The upper bearing of a helicopter's 15 mm mast, a 15 × 28 × 7 mm ball bearing, needs a housing between two side plates 64 mm apart; from the housing's underside as datum, the lower bearing's centre is 66.5 mm down, the rotor 174 mm up, and a swashplate comes as low as 75 mm. A 3 mm servo deck with a central hole of 35.3 mm rests on the housing at a height of 16 mm, with screw holes 7 mm fore and aft and 24 mm to each side of the mast, and the plates have M3 holes at 11.5 mm and 3 mm dowels at 17.5 mm fore and aft, all 6 mm up. Rotor thrust tilted in a manoeuvre gives about 35 N sideways at the rotor, and 60 housings are made a year.

Side load at the rotor levers on the two mast bearings, so the upper one should sit well up towards the swashplate. A plain 16 mm block would put it 79 mm above the lower bearing and load it with 35 × 240/79 = 106 N. A tower that ends 52 mm up widens the span to 115 mm and brings the load down to 73 N, with 23 mm left under the swashplate.

The piece is milled from 6061-T6. Tower and bearing seat are cut from above in one set-up, so they are concentric. The tower's 35 mm outside then centres the servo deck as well. Its wall is 3.5 mm round the bearing, and the bore below is 25 mm, which leaves a shoulder for the outer ring.

The foot, 42 × 64 mm, takes two M3 screws and two dowels from each plate. Four M3 threads run through it for the deck.

The model, in CadQuery:

```python
"""Mast block."""

import cadquery as cq

HALF = 32
DOWEL_DEPTH = 6
DOWEL_TIGHT = 2.98
BLOCK_Z, BLOCK_T, BLOCK_SCREWS, BLOCK_DOWELS, TOWER_D, TOWER_Z = 270, 16, (-11.5, 11.5), (-17.5, 17.5), 35, 322
DECK_HOLES = [(x, y) for x in (-7, 7) for y in (-24, 24)]
B6902 = (15, 28, 7)
LEAD_IN = 0.4
TIGHT = 0.01
CORE = {2: 1.6, 2.5: 2.05, 3: 2.5, 4: 3.3, 5: 4.2, 6: 5}


def side_holes(d, holes, depth):
    """Holes going into the block from both side plates."""
    left, right = (
        cq.Workplane("XZ", origin=(0, s * HALF, 0)).pushPoints(holes).circle(d / 2).extrude(s * depth)
        for s in (-1, 1)
    )
    return left.add(right).combine()


def ends(holes):
    """The tapped holes by which a block is screwed between the side plates."""
    return side_holes(3, holes, 9).union(side_holes(CORE[3], holes, 11))


def pinned(holes):
    """The dowel holes that locate a block between the side plates."""
    return side_holes(DOWEL_TIGHT, holes, DOWEL_DEPTH)


BLOCK_MID = BLOCK_Z + 6
BLOCK_TAPS = ends([(x, BLOCK_MID - BLOCK_Z) for x in BLOCK_SCREWS])
BLOCK_PINS = pinned([(x, BLOCK_MID - BLOCK_Z) for x in BLOCK_DOWELS])

top = TOWER_Z - BLOCK_Z
block = (
    cq.Workplane("XY")
    .box(42, 2 * HALF, BLOCK_T, centered=(True, True, False))
    .faces(">Z")
    .workplane()
    .circle(TOWER_D / 2)
    .extrude(top - BLOCK_T)
    .faces(">Z")
    .workplane()
    .hole(B6902[1] - 3)
)

# A bearing's seat, with its lead-in.
block = (
    block.faces(">Z")
    .workplane(origin=(0, 0, top))
    .hole(B6902[1] - TIGHT, B6902[2])
    .faces(">Z")
    .edges(cq.selectors.RadiusNthSelector(0))
    .chamfer(LEAD_IN)
)

deck_taps = cq.Workplane("XY").pushPoints(DECK_HOLES).circle(3 / 2).extrude(BLOCK_T)

result = block.cut(deck_taps).cut(BLOCK_TAPS).cut(BLOCK_PINS)
```
